Design the single rear link of a four-bar prosthetic knee. From its lower pivot, rearward and up, the upper pivot lies at (8.5, 63); both are 10 mm axles in pairs of flanged bushes, 12 mm outside, in forks 22.1 mm wide with 1 mm taken by each flange. A 3 mm pin at (-10, 3.5) drives a push rod 3 mm thick with up to 100 N. The extension stop is a plate 7.7 mm wide and 3 thick with a 6.7 mm stem, 7.5 long. The stem's axis enters at (-2.4, 55.1), pointing 45 degrees down and rearward, and brings up to 7 kN onto an M8 set screw that must be adjustable from behind. At full bend two steel cheeks, 9.6 mm apart and 16 to 21 mm over both, press forward with 14 kN on the link's back, 12 mm behind the lower pivot and 41 to 48 mm up. It works in rain and sweat and should be light. 2,000 are needed a year.

The two stop loads, 7 kN in front and 14 kN behind, bend the link near its upper end, so it needs hard steel there and little elsewhere. An investment casting in stainless 420, hardened to 34 HRC, puts the metal in place without milling deep pockets.

The body is 20 mm wide, which leaves 0.1 mm of play in the forks, and 14.5 deep. Side pockets leave an I-section with a 2.5 mm web; they end at 37 mm, below the highly loaded zone. The eyes have 8.5 mm radius round 12 mm honed bores.

A lug 18.5 mm wide meets the cheeks and fades into the back, without a sharp step. The stem slides in a smooth 6.8 mm bore. The M8 thread begins only 8.2 mm below the stop's face, because thread roots nearer the surface would sit where the bending is greatest. The bore runs out at the back for the key. A small nose in front, slotted 3.5 mm wide, holds the rod's pin.

The part in CadQuery (millimetres):

```python
"""Rear link."""

import math
import cadquery as cq

PIVOT_A = (1, 120.5)  # upper front
PIVOT_B = (-17.5, 57)  # lower front
PIVOT_C = (10, 53)  # lower rear
PIVOT_D = (18.5, 116)  # upper rear
FLEXION = 120
BUSH_OD = 12
REAR_W = 20
LEAD_IN = 0.4
CORE_FILLET = 0.8  # where the push rod's nose meets the body
HEAD_AT = (-19, 138)
HEAD_D = (PIVOT_D[0] - HEAD_AT[0], PIVOT_D[1] - HEAD_AT[1])
STOP_TIP = (4.1, 104.6)  # front edge of the extension stop, on the assembled knee
STOP_ANGLE = 45
NOSE_TIP, NOSE_SLOPE, NOSE_FACE = (44.2, -0.4), 60, 7.2  # flexion stop: its face lies 18 from pivot D
REAR_D = (PIVOT_D[0] - PIVOT_C[0], PIVOT_D[1] - PIVOT_C[1])
REAR_EYE_R, REAR_FRONT, REAR_BACK, REAR_KNEE_Z = 8.5, STOP_TIP[0] - PIVOT_C[0], 8.6, 38
BROW_H, BROW_OUT = 2.4, 0.6
LUG_RIB_W, LUG_FADE_Z = 18.5, 26  # the lug that meets the nose
ROD_PIN, ROD_PIN_L, ROD_NOSE_R, ROD_SLOT_W, ROD_SLOT_Y = (-10, 3.5), 12, 3.3, 3.5, -7
FRONT_PANEL_W, FRONT_PANEL_Z, FRONT_PANEL_DEPTH = 16.5, (10, 27), 2
SIDE_POCKET_Y, SIDE_POCKET_Z, REAR_WEB = (-1.9, 5.5), (8.5, 37), 2.5  # leave an I-section
BUMPER_EDGE = 1.4
SEAT_DEPTH, SEAT_R = 2.8, 1.5
STOP_PLATE_SPAN = (1.5, 9.2)
STOP_BORE = 6.8
STOP_MOUTH = 0.4
STOP_SCREW_AT = 4.9
STOP_THREAD = (8.2, 17)
STOP_SPOT_D = 8.5
CLEVIS_BORE = 3
FAR = 60  # length of cuts that run right out of a piece


def step(point, length, angle):
    """The point that lies so far from another, at that angle."""
    return (point[0] + length * math.cos(math.radians(angle)), point[1] + length * math.sin(math.radians(angle)))


def vector(length, angle):
    """A complex number of that length and angle in degrees."""
    return complex(*step((0, 0), length, angle))


def phase(number):
    """The angle of a complex number, in degrees."""
    return math.degrees(math.atan2(number.imag, number.real))


def linkage(flexion):
    """How far the rear link has swung forward at that flexion, in degrees."""
    a, b, c, d = (complex(*p) for p in (PIVOT_A, PIVOT_B, PIVOT_C, PIVOT_D))
    span = c - b - (d - a) * vector(1, -flexion)
    opening = math.acos((abs(a - b) ** 2 + abs(span) ** 2 - abs(d - c) ** 2) / (2 * abs(a - b) * abs(span)))
    front = vector(abs(a - b), phase(span) + math.degrees(opening))
    return phase((front - span) / (d - c))


def tangent_angle(centre, radius, point):
    """Where the line from a point below a circle touches its rear side."""
    to = complex(*point) - complex(*centre)
    return phase(to) + math.degrees(math.acos(radius / abs(to)))


def on_stop(along, depth):
    """A point of the rear link, so far behind the extension stop's front edge and so far below its face."""
    return step(step((REAR_FRONT, STOP_TIP[1] - PIVOT_C[1]), along, STOP_ANGLE), depth, STOP_ANGLE - 90)


def on_rear_link(point):
    """Where a point of the head lies on the rear link at full flexion."""
    place = complex(*REAR_D) + (complex(*point) - complex(*HEAD_D)) * vector(1, -FOLD)
    return (place.real, place.imag)


FOLD = FLEXION + linkage(FLEXION)  # the head's turn on the rear link
BACK_ANGLE = tangent_angle(REAR_D, REAR_EYE_R, (REAR_BACK, REAR_KNEE_Z))
NOSE_HEEL = step(NOSE_TIP, -NOSE_FACE, NOSE_SLOPE)


def side_plane(width):
    """A side view workplane, at the left face of a piece of that width."""
    return cq.Workplane("YZ", origin=(-width / 2, 0, 0))


def near(point):
    """Selects the edge across the link at a point of the side view."""
    return cq.selectors.NearestToPointSelector((0, *point))


def pivot_bore(pivot, d, width, lead_in):
    """A reamed bore along x with a chamfer at each mouth."""
    r, w = d / 2, width / 2
    return (
        cq.Workplane("XY", origin=(0, *pivot))
        .polyline([(-w - 1, 0), (w + 1, 0), (w + 1, r + lead_in), (w, r + lead_in), (w - lead_in, r),
                   (lead_in - w, r), (-w, r + lead_in), (-w - 1, r + lead_in)])
        .close()
        .revolve(360, (0, 0, 0), (1, 0, 0))
    )


def rear_blank():
    """The rear link before its panels and holes."""
    edge, corner = on_stop(-BUMPER_EDGE, BUMPER_EDGE), on_stop(SEAT_DEPTH - 2 * BUMPER_EDGE, SEAT_DEPTH)
    brow = [(REAR_FRONT - BROW_OUT, edge[1] - BROW_H), (REAR_FRONT, edge[1] - BROW_H - 2 * BROW_OUT)]
    body = (
        side_plane(REAR_W)
        .polyline([(REAR_FRONT, 0), step((0, 0), REAR_EYE_R - 0.5, -30), (REAR_BACK, 0), (REAR_BACK, REAR_KNEE_Z),
                   step(REAR_D, REAR_EYE_R, BACK_ANGLE), REAR_D,
                   on_stop(STOP_PLATE_SPAN[1] + 3, SEAT_DEPTH), corner, edge, *brow])
        .close()
        .extrude(REAR_W)
        .edges(near((REAR_BACK, REAR_KNEE_Z)))
        .fillet(30)
        .union(side_plane(REAR_W).moveTo(*REAR_D).circle(REAR_EYE_R).extrude(REAR_W))
        .edges(near(corner) + near(on_stop(STOP_PLATE_SPAN[1], SEAT_DEPTH)))
        .fillet(SEAT_R)
        .union(side_plane(REAR_W).circle(REAR_EYE_R).extrude(REAR_W))
    )

    # nose for the push rod, as wide as its pin
    nose = (
        side_plane(ROD_PIN_L)
        .polyline([step(ROD_PIN, ROD_NOSE_R, 215), step((0, 0), REAR_EYE_R - 0.1, 215), (0, 0),
                   (0, ROD_PIN[1] + ROD_NOSE_R), step(ROD_PIN, ROD_NOSE_R, 90)])
        .close()
        .extrude(ROD_PIN_L)
        .union(side_plane(ROD_PIN_L).moveTo(*ROD_PIN).circle(ROD_NOSE_R).extrude(ROD_PIN_L))
    )

    def at_nose_root(e):
        p = e.positionAt(0.5)
        return abs(abs(p.x) - ROD_PIN_L / 2) < 0.01 and (
            math.hypot(p.y, p.z) < REAR_EYE_R + 0.01 or abs(p.y - REAR_FRONT) < 0.01
        )

    body = body.union(nose).edges().filter(at_nose_root).fillet(CORE_FILLET)

    # lug of the flexion stop, which fades into the back
    tip, heel = on_rear_link(step(NOSE_TIP, 0.5, NOSE_SLOPE)), on_rear_link(step(NOSE_HEEL, -1, NOSE_SLOPE))
    lug = (
        side_plane(LUG_RIB_W)
        .polyline([(REAR_BACK - 1, LUG_FADE_Z - 5), tip, heel, (REAR_BACK - 1, heel[1])])
        .close()
        .extrude(LUG_RIB_W)
        .edges(near(tip))
        .fillet(2)
    )
    return body.union(lug)


def rear_panel():
    """The cored panel in the front of the rear link."""
    return (
        cq.Workplane("XZ", origin=(0, REAR_FRONT + FRONT_PANEL_DEPTH, sum(FRONT_PANEL_Z) / 2))
        .rect(FRONT_PANEL_W, FRONT_PANEL_Z[1] - FRONT_PANEL_Z[0])
        .extrude(FRONT_PANEL_DEPTH + 2)
        .edges("|Y")
        .fillet(2)
        .faces(">Y")
        .edges()
        .fillet(1)
    )


def rear_pocket():
    """The cored pocket in the right side of the rear link."""
    return (
        cq.Workplane("YZ", origin=(REAR_WEB / 2, sum(SIDE_POCKET_Y) / 2, sum(SIDE_POCKET_Z) / 2))
        .slot2D(SIDE_POCKET_Z[1] - SIDE_POCKET_Z[0], SIDE_POCKET_Y[1] - SIDE_POCKET_Y[0], 90)
        .extrude(REAR_W / 2)
        .faces("<X")
        .edges()
        .fillet(1.2)
    )


def stop_plane():
    """A plane through the stop screw's axis, with its y axis running from the stop's face into the rear link."""
    return cq.Plane(
        origin=(0, *on_stop(STOP_SCREW_AT, 0)), xDir=(1, 0, 0), normal=(0, *step((0, 0), 1, STOP_ANGLE))
    )


pocket = rear_pocket()
link = rear_blank().cut(rear_panel()).cut(pocket).cut(pocket.mirror("YZ"))
for pivot in ((0, 0), REAR_D):
    link = link.cut(pivot_bore(pivot, BUSH_OD, REAR_W, LEAD_IN))

# clevis of the push rod
link = link.cut(side_plane(FAR).moveTo(*ROD_PIN).circle(CLEVIS_BORE / 2).extrude(FAR))
link = link.cut(
    cq.Workplane("XY", origin=(0, ROD_SLOT_Y - FAR, 0))
    .box(ROD_SLOT_W, FAR, 3 * REAR_EYE_R, centered=(True, False, True))
)

# guide of the stop plate's stem, and behind it the M8 thread of the stop screw
r, spot, (start, end) = STOP_BORE / 2, STOP_SPOT_D / 2, STOP_THREAD
link = link.cut(
    cq.Workplane(stop_plane())
    .polyline([(0, SEAT_DEPTH - 1), (r + STOP_MOUTH, SEAT_DEPTH - 1), (r + STOP_MOUTH, SEAT_DEPTH),
               (r, SEAT_DEPTH + STOP_MOUTH), (r, start), (4, start), (4, end), (spot, end), (spot, FAR), (0, FAR)])
    .close()
    .revolve(360, (0, 0, 0), (0, 1, 0))
)

result = link
```
